Strained paint leaves a vibrating sieve's pan through this spout and falls into a vessel beside the machine. Heights are from the floor, distances from the sieve's vertical axis.

- The pan's underside is flat at 648 mm, out to 76 mm radius. From there it rises as a cone to 735 mm at 274 mm radius.
- The pan's opening runs from 52 mm on the far side of the axis to 145 mm on the outlet side. It is 24 mm wide at the far end and 74 mm at the near one. The spout must enclose it and be welded to the underside.
- The fixed stand reaches 234 mm out on the outlet side, with its top at 562 mm. Keep 10 mm above it.
- The mouth must be at least 400 mm out and clear a vessel 450 mm tall.
- Product is water-based and flows by gravity. The spout shakes at 1,400 rpm.
- One per machine, 150 a year.

Stainless 304 resists the product and welds to the pan. The spout is a plain tube, 89 mm outside with a 1.5 mm wall. Its blank is laser cut with the end's outline already in it, then rolled and closed by one seam.

The tube's axis crosses the sieve's axis at 679 mm. Its bottom therefore runs on under the pan's flat and meets it about 64 mm beyond the axis, past the end of the opening. The upper end is notched to lie against both flat and cone, which gives the torch a close joint.

The fall is 13°. Over the stand's edge the tube's underside is then 17 mm clear; at 16° less than 4 mm would remain. The mouth's centre is 474 mm out and its lowest edge 526 mm above the floor, 76 mm over the tallest vessel. The inside is polished.

CAD program (FreeCAD, mm):

```python
"""Spout. A tube from its mouth at z = 0, notched square to its wall to lie against the pan's underside."""

import FreeCAD as App
import Part
from FreeCAD import Vector

ring_z = 695
ring_h = 40
ring_top = ring_z + ring_h
sheet_t = 1.5
pan_z = 648
pan_flat_r = 76
pan_mouth_r = 274
spout_d = 89
spout_z = 679
spout_fall = 13
spout_reach = 486

# the pan's place as seen from the spout's mouth
pan_place = (
    App.Placement(Vector(0, 0, spout_reach), App.Rotation(Vector(0, 1, 0), 180))
    * App.Placement(Vector(0, 0, 0), App.Rotation(Vector(0, 1, 0), 90 + spout_fall))
    * App.Placement(Vector(0, 0, -spout_z), App.Rotation())
)

cone = Part.makeCone(pan_flat_r, pan_mouth_r, ring_top - pan_z, Vector(0, 0, pan_z))
cone.Placement = pan_place

outer_r = spout_d / 2
inner_r = outer_r - sheet_t
length = spout_reach + pan_flat_r


def radial_curve(points, scale):
    """The points moved square to the spout's axis, joined by a smooth edge."""
    moved = [Vector(p.x * scale, p.y * scale, p.z) for p in points]
    curve = Part.BSplineCurve()
    curve.interpolate(Points=moved, Parameters=[float(i) for i in range(len(moved))])
    return curve.toShape()


def notch(r):
    """Solids above the line where the tube's skin of radius r meets the pan."""
    tube = Part.makeCylinder(r, length)
    tube.rotate(Vector(0, 0, 0), Vector(0, 0, 1), 180)
    skin = max(tube.Faces[0].cut(cone).Faces, key=lambda f: f.Area)
    solids = []
    for edge in skin.Edges:
        # leave out the mouth and the seam, which both touch z = 0
        if edge.BoundBox.ZMin < 1:
            continue
        points = edge.discretize(Number=100)
        # neighbouring edges share their end points exactly
        for i in (0, -1):
            end = points[i]
            points[i] = min((v.Point for v in edge.Vertexes), key=lambda p: (p - end).Length)
        ribbon = Part.makeRuledSurface(
            radial_curve(points, (inner_r - 1) / r),
            radial_curve(points, (outer_r + 1) / r),
        )
        solids.append(ribbon.extrude(Vector(0, 0, length)))
    return solids


result = Part.makeCylinder(outer_r, length).cut(Part.makeCylinder(inner_r, length))
for r in (outer_r, inner_r):
    result = result.cut(notch(r))

Part.show(result)
```
